The winch motor of a competition robot sits on a 3 mm plate beside the ball lane. Three of these parts hold the plate off the lane's side, and the chain runs between.

- The inner face of the plate is 40 mm from the face of the lane's side, and parallel to it.
- Both sheets have 5.5 mm holes, at three places 34 mm from the motor shaft's axis: 101° and 171° to one side of the line to the winch, and 119° to the other. The screws go in from outside each sheet, with 9 mm of thread past it.
- The chain passes within 18 mm of that axis and must not be touched.
- The chain pulls with up to 580 N, and the motor's reaction is 8.9 N m. The three parts share both.
- The motor must come off with hand tools.
- Three a year.

One part's share of the load is 580 / 3 = 193 N, plus its share of the torque. The chain's pull passes 3 mm beside the centre of the three parts, so the torque about that centre is up to 8.9 + 580 x 0.003 = 10.6 N m. Two parts stand 33 mm from the centre and one 15 mm, so each of the two takes 10.6 x 0.033 / (2 x 0.033² + 0.015²) = 146 N. If both act the same way, that is about 340 N.

Both ends are held square by the sheets, so the bending at each end is 340 N x 20 mm = 6.8 N m. A 10 mm round bar with an M5 hole has about 92 mm³ there, so the stress is 74 MPa. Aluminium 6063-T6 takes that.

At 10 mm the bar stays 11 mm clear of the chain.

Each end is tapped M5, 14 mm deep, for the 9 mm of screw. With the drill's run-out, nearly 5 mm of solid metal is left between the two holes.

The bar is sawn a little long, faced to 40 mm in a lathe, then drilled and tapped from both ends. All three must match in length, or the sprocket leans.

The part in CadQuery (millimetres):

```python
"""Winch standoff."""

import math
import cadquery as cq

PITCH = {4: 0.7, 5: 0.8, 6: 1, 8: 1.25}
STAY_D, END_TAP, END_TAP_DEPTH = 10, 5, 14  # in the ends of shafts and bars
WINCH_STANDOFF_L = 40


def tap(d=END_TAP, depth=END_TAP_DEPTH):
    """Blind tapped holes, drilled three pitches deeper than the thread."""
    core, deep = (d - PITCH[d]) / 2, depth + 3 * PITCH[d]
    return (
        cq.Workplane("XZ")
        .polyline([(0, 0), (d / 2, 0), (d / 2, -depth), (core, -depth), (core, -deep), (0, -deep - core / math.tan(math.radians(59)))])
        .close()
        .revolve(360, (0, 0), (0, 1))
    )


def tapped_rod(d, length, size=END_TAP):
    hole = tap(size, END_TAP_DEPTH + size - END_TAP)
    return (
        cq.Workplane("XY")
        .circle(d / 2)
        .extrude(length)
        .cut(hole.translate((0, 0, length)))
        .cut(hole.mirror("XY"))
    )


result = tapped_rod(STAY_D, WINCH_STANDOFF_L)
```
